The rear axle of a small robot rocks about a lengthwise pivot under the chassis. A spring plunger on each side keeps it level, and its swing must end at 1.5°. This part carries the plunger and makes the stop.

Datum: the pivot axis, with distances outward and up from it.
- Axle: the side of a 4 mm steel channel, flat from 12 mm below to 12 mm above the axis. It has M5 threads 77 and 107 mm out, at the axis' height.
- Chassis: flat underside 30 mm up. From 84 mm out it is cut away for the wheel, and begins only 10 mm off the channel's side.
- Plunger: M20 × 40, pin stroke 7 mm, 140 N at the start of its stroke. The pin, fully out, just touches the chassis when level.
- The axle must stay level up to about 13 N·m.
- Worst load on the stop: 690 N, with the whole robot on one rear wheel.
- 200 a year.

Holding 13 N·m with 140 N takes a lever of 92 mm, so the plunger stands midway between the two threads. That allows a plain symmetrical block: 40 × 30 mm aluminium flat bar, sawn to 39 mm, with an M20 thread through its length.

The block's outer edge is 112 mm from the pivot. At 1.5° it rises 112 × sin 1.5° = 2.9 mm, so the top face lies 3 mm below the chassis, 27 mm above the axis. The stop is thus the block itself, and the plunger has used only 2.4 of its 7 mm when it is reached.

The plunger's body ends 4 mm below the top face, which leaves it 35 mm of thread and lets its height be set from below.

Two M5 × 35 screws pass beside the plunger, with 2.2 mm of wall to its thread. At the stop, the outer edge meets the chassis from 10 to 30 mm off the channel. The 690 N thus acts about 20 mm off it and, with the screws 12 mm above the block's foot, pulls each with 690 × 20 / 12 / 2 = 575 N.

The model, in CadQuery:

```python
"""Stop block. x = 0 lies 92 mm out from the pivot axis, y = 0 on the channel's side, and z = 0 on the floor, 60 mm below the axis."""

import cadquery as cq

WHEEL_Y = 140
ROCKER_HALF = 35
ROCKER_PIVOT_Z = 60
STOP_BLOCK = (40, 30)
STOP_BLOCK_Z = (48, 87)
PLUNGER_Y = 88
PLUNGER_D = 20
CLEARANCE = 5.5  # M5

stop = (
    cq.Workplane("XY", origin=(0, -STOP_BLOCK[1], STOP_BLOCK_Z[0]))
    .box(*STOP_BLOCK, STOP_BLOCK_Z[1] - STOP_BLOCK_Z[0], centered=(True, False, False))
    .copyWorkplane(cq.Workplane("XY", origin=(0, PLUNGER_Y + ROCKER_HALF - WHEEL_Y, STOP_BLOCK_Z[1])))
    .hole(PLUNGER_D)  # tapped M20
    .copyWorkplane(cq.Workplane("XZ", origin=(0, -STOP_BLOCK[1], ROCKER_PIVOT_Z)))
    .pushPoints([(-15, 0), (15, 0)])
    .hole(CLEARANCE)
)

result = stop
```
